Under a clear dome, a camera's gears and leads need a cover that turns with the camera and leaves its view free.

- Datum: the point where pan (z) and tilt (x) cross; the camera looks to -y.
- Inside: moving gears reach 31.6 mm from the datum; those lower down, to z = -46, reach 31.3 mm from the pan axis. The camera ball is 35 mm wide. Its lens barrel is 25 mm across and reaches 29 mm out. It tilts from 20° down to 90° up.
- Carrier: floor of 32.2 mm radius with its top at z = -57, and two ears with 1.7 mm screw holes at y = ±37.
- Outside: the dome's inner radius is 39.5 mm, about a centre 2 mm below the datum. Low down, a fixed fence stands at 41.8 mm.
- The cover goes on from above, after all that it covers and before the dome.
- Only its own weight and knocks; dry gas.
- 100 a year.

The cover has to slip between gears at 31.6 mm and a dome at 39.5. A shell of 34 mm outer radius with a 1.5 mm wall clears the gears by 0.9 and the dome by at least 3.5. It is a half sphere on a straight skirt down to z = -57, where it stands on the carrier's two ears; the floor's edge lies 0.3 mm inside it. Sintered PA12 gives this thin shape without a mould.

The opening is 39 mm wide, 2 mm more than the ball on each side. It starts at a sill at z = -20, runs up the front and over the top to y = +14, so the barrel is free when it looks straight up. At 20 degrees down the sill begins to cut the picture about 32 degrees below the lens's axis, which a wide zoom setting may show.

Two ears, 2 mm thick, take small tapping screws at y = ±37. They reach 40 mm out, inside the fence.

The part in build123d (millimetres):

```python
"""Camera shroud."""

from build123d import *

SHROUD_R, SHROUD_WALL, SHROUD_SLOT, SHROUD_SILL, SHROUD_BACK = 34, 1.5, 39, 20, 14
YOKE_DROP = 60
YOKE_T = 3
YOKE_EAR_R = 37
YOKE_EAR_D = 6
DOWN = (Align.CENTER, Align.CENTER, Align.MAX)


def bore(d, depth):
    Cylinder(d / 2, depth, align=DOWN, mode=Mode.SUBTRACT)


SHROUD_SCREWS = [(0, way * YOKE_EAR_R) for way in (-1, 1)]
SHROUD_EAR_T = 2


def dome_section(radius, wall, skirt):
    """Half of a hemisphere on a straight skirt."""
    inner = radius - wall
    with BuildSketch(Plane.XZ) as half:
        with BuildLine():
            Polyline((inner, 0), (inner, -skirt), (radius, -skirt), (radius, 0))
            RadiusArc((radius, 0), (0, radius), -radius)
            Line((0, radius), (0, inner))
            RadiusArc((0, inner), (inner, 0), inner)
        make_face()
    return half.sketch


skirt = YOKE_DROP - YOKE_T
with BuildPart() as shroud:
    revolve(dome_section(SHROUD_R, SHROUD_WALL, skirt), Axis.Z)
    with BuildSketch(Plane.XY.offset(-skirt)):
        SlotCenterToCenter(2 * YOKE_EAR_R, YOKE_EAR_D, rotation=90)
        Circle(SHROUD_R - SHROUD_WALL / 2, mode=Mode.SUBTRACT)
    extrude(amount=SHROUD_EAR_T)
    with Locations((0, 0, SHROUD_EAR_T - skirt)), Locations(*SHROUD_SCREWS):
        bore(2.5, SHROUD_EAR_T)
    with BuildSketch(Plane.XZ):  # the camera's slot, up the front and over the top
        with Locations((0, SHROUD_R - SHROUD_SILL)):
            RectangleRounded(SHROUD_SLOT, 2 * SHROUD_R, 12)
    extrude(amount=SHROUD_R + 1, mode=Mode.SUBTRACT)
    with BuildSketch():
        RectangleRounded(SHROUD_SLOT, 2 * SHROUD_BACK, 12)
    extrude(amount=SHROUD_R + 1, mode=Mode.SUBTRACT)

result = shroud.part
```
